This shaft carries drive from inside a sealed hull to the bevel pinion of a vehicle's front axle. Positions run along it from the axle's centre.

- Pinion: 5 mm blind bore from 15.1 mm, held by a 2 mm cross pin at 18.
- Ball bearings with 5 mm bore at 21 to 25 and at 80.2 to 85.2. The second is already mounted when the shaft slides in.
- Two lip seals for 5 mm shafts, at 60.5 to 64.5 and 75.7 to 79.7, greased between.
- Drive joint: 5 mm bore with an 8 mm deep seat that begins at 86, and an M3 set screw at 90.
- 270 rpm; 1 N m at most, when a wheel jams. The pinion's teeth then push it sideways with about 260 N, at 12.5 mm.
- Dirty water may reach the outer seal.
- 150 a year.

Bearings, seals and couplings all take 5 mm, so the shaft is one plain diameter from 15.3 to 94 mm. What remains to settle is strength, fits and surface.

In a jam the teeth bend it at the first bearing: 260 N x 10.5 mm / 12.3 mm³ = 222 MPa, or 233 with the torsion. 303 stainless, which yields at about 240, only just carries that, but it resists the water. The ends are turned and the length is ground, because the seal lips need a smooth, round track.

Up to 25 mm the shaft is a full 5 mm, for pinion and first bearing. Beyond that it is ground to 4.99, so that it slides through the mounted bearing. Chamfers of 0.5 mm lead its end into the seal lips. A flat 0.5 mm deep, level from 88 mm to the end, gives the set screw a face to bear on.

The flat passes both seal lips as the shaft slides in, and a square step 0.5 mm high at its inner end could cut them. So that end is a ramp, from full depth at 88 mm to nothing at 86, a slope of 14 degrees. The set screw, at 88.5 to 91.5, still bears on the level part. After milling, the edges of flat and ramp are rounded to about 0.2 mm and polished, for the lips' sake; the model leaves out so small a radius.

The part in OpenSCAD (millimetres):

```openscad
// Front centre shaft.

$fn = 96;

BEARING_SLIP = 0.01;  // g6: comes off a shaft that slides through a mounted bearing
LEAD = 0.5;  // lead-in chamfer
GASKET_GAP = 0.8;
SHAFT_D = 5;
SHAFT_FLAT = 2;
FLAT_RAMP = 2;  // length of the slope at the flat's inner end, which passes the seal lips
PINION_BEARING_Y = 21;
PINION_PIN_Y = 18;
PINION_PIN_D = 2;
SHAFT_START = 15.3;
CARRIER_L = 19;
HULL_Y = [62, 298];
AXLE_PAD_T = 3.42;
SHAFT_SEAT = 8;
SHAFT_STUB = 8.8;
SHAFT_END_Y = HULL_Y[0] + AXLE_PAD_T + GASKET_GAP + CARRIER_L + SHAFT_STUB;
eps = 0.01;

// Outline of (diameter, z), with a lead-in at both ends.
FRONT_SHAFT = [
    [SHAFT_D - 2 * LEAD, SHAFT_START],
    [SHAFT_D, SHAFT_START + LEAD],
    [SHAFT_D, PINION_BEARING_Y + 4],
    [SHAFT_D - BEARING_SLIP, PINION_BEARING_Y + 4],
    [SHAFT_D - BEARING_SLIP, SHAFT_END_Y - LEAD],
    [SHAFT_D - BEARING_SLIP - 2 * LEAD, SHAFT_END_Y],
];

// Revolves all that lies between an outline and the axis.
module core(outline) {
    rotate_extrude()
        polygon([
            [0, outline[0][1]],
            for (p = outline) [p[0] / 2, p[1]],
            [0, outline[len(outline) - 1][1]],
        ]);
}

// Cuts a flat at a height over the axis on +Y; from z0 it slopes down to its full depth. Its edges are rounded to 0.2 and polished after milling.
module ramped_flat(height, z0, z1) {
    rotate([90, 0, 90])
        linear_extrude(2 * SHAFT_D, center = true)
            polygon([
                [height, z1 + eps],
                [height, z0 + FLAT_RAMP],
                [SHAFT_D / 2, z0],
                [SHAFT_D, z0],
                [SHAFT_D, z1 + eps],
            ]);
}

module pinion_pin_hole() {
    translate([0, SHAFT_D / 2 + eps, PINION_PIN_Y])
        rotate([90, 0, 0])
            cylinder(d = PINION_PIN_D, h = SHAFT_D + 2 * eps);
}

difference() {
    core(FRONT_SHAFT);
    ramped_flat(SHAFT_FLAT, SHAFT_END_Y - SHAFT_SEAT, SHAFT_END_Y);
    pinion_pin_hole();
}
```
